A finger of a prosthetic hand is closed by a hardened steel worm, and this wheel takes its drive at 25:1. The worm has one start, module 0.6, a 20° pressure angle, 7 mm pitch diameter, 8.2 mm over the thread and a lead of 1.89 mm. Its axis crosses the wheel's at right angles, 11.03 mm away.

Inside the wheel sits a tolerance ring, 8 × 9.5 × 4.5 mm, on an 8 mm hub; it slips at 2 N m and must not wander out toward one side. The wheel turns in a slot 5.1 mm wide, under a cover 8.4 mm from its axis. Torque is 0.5 N m in regular use and 1.05 N m at full grip, in grease. Three hundred are made each year.

Full grip puts 1.05 / 0.00753 = 139 N on teeth of module 0.6, so the contact has to be spread. The teeth are throated: floor and flanks wrap round the worm and bear along a line across the face, where a straight tooth would touch at a point.

Phosphor bronze runs well against hardened steel. Rim and bore are turned in one chucking, so the teeth can be true to the clutch's seat. The teeth are then hobbed. The hob has the worm's lead and pitch diameter, a thread 0.05 mm thicker for the backlash and 8.5 mm over its tips, and is fed straight in to the worm's place, square to the wheel's axis. A disc cutter wouldn't do: it doesn't roll with the wheel as the worm does. Shaped to the gap at mid-face, it would leave each flank 0.04 to 0.05 mm too full at the tips near the faces, and the worm would foul them there.

Twenty-five teeth give a pitch radius of 7.53 mm and 16.3 mm over the tips, clear of the cover. The 5 mm width leaves 0.1 mm in the slot. The bore is 9.5 mm for the ring, 4.5 mm deep, and ends in a 0.5 mm lip that stops it; the lip's 8.1 mm hole clears the hub. About 2 mm of rim remains under the teeth. Backlash is 0.05 mm.

The part in build123d (millimetres):

```python
"""Worm wheel. A throated wheel. A lip at the bottom of its bore stops the clutch ring."""

import math
from build123d import *

MODULE, TEETH, WORM_PITCH_D, PRESSURE_ANGLE = 0.6, 25, 7, 20
LEAD_ANGLE = math.degrees(math.asin(MODULE / WORM_PITCH_D))  # under 5 degrees: the worm holds the grip without current
LEAD = math.pi * MODULE / math.cos(math.radians(LEAD_ANGLE))
WHEEL_PITCH_R = MODULE * TEETH / 2 / math.cos(math.radians(LEAD_ANGLE))
CENTRES, BACKLASH = 11.03, 0.05
WORM_D = WORM_PITCH_D + 2 * MODULE
WHEEL_W, WHEEL_LIP, WHEEL_LIP_D, WHEEL_EDGE = 5, 0.5, 8.1, 0.5
CLUTCH_D = 9.5


def wheel_flank(offset, reach, side):
    """The point of a tooth that the worm's flank touches, offset from the wheel's middle plane and reach from the worm's axis. The gap lies on -x."""
    radius, lean, rise = math.hypot(offset, reach), math.tan(math.radians(PRESSURE_ANGLE)), LEAD / (2 * math.pi)
    along = side * (LEAD / 4 + BACKLASH / 2 - (radius - WORM_PITCH_D / 2) * lean) - rise * math.atan2(offset, reach)
    contact = (CENTRES - WHEEL_PITCH_R - reach) / (rise * offset / radius ** 2 - side * lean * reach / radius)
    return Vector(reach - CENTRES, contact).rotate(Axis.Z, math.degrees((contact - along) / WHEEL_PITCH_R))


def tooth_gap():
    """One gap of the wheel. Its floor and flanks wrap round the worm, so that the teeth bear along a line across the whole face."""
    with BuildPart() as gap:
        for offset in (k * (WHEEL_W + 0.2) / 6 for k in range(-3, 4)):
            tip, floor = (math.sqrt(r ** 2 - offset ** 2) for r in (WORM_D / 2, WORM_D / 2 + MODULE / 4))
            mouth = CENTRES - WHEEL_PITCH_R - MODULE
            flanks = [[wheel_flank(offset, reach, side) for reach in (tip, (tip + mouth) / 2, mouth)] for side in (1, -1)]
            roots = [flank[0].normalized() * (CENTRES - floor) for flank in flanks]
            with BuildSketch(Plane.XY.offset(offset)):
                with BuildLine():
                    for flank in flanks:
                        ThreePointArc(*flank)
                    Polyline(flanks[0][0], *roots, flanks[1][0])
                    Line(flanks[0][2], flanks[1][2])
                make_face()
        loft()
    return gap.part


with BuildPart() as part:
    Cylinder(WHEEL_PITCH_R + MODULE, WHEEL_W)
    chamfer(part.edges().filter_by(GeomType.CIRCLE), WHEEL_EDGE)
    gap = tooth_gap()
    with PolarLocations(0, TEETH):
        add(gap, mode=Mode.SUBTRACT)
    with Locations((0, 0, WHEEL_W / 2)):
        CounterBoreHole(WHEEL_LIP_D / 2, CLUTCH_D / 2, WHEEL_W - WHEEL_LIP)

result = part.part
```
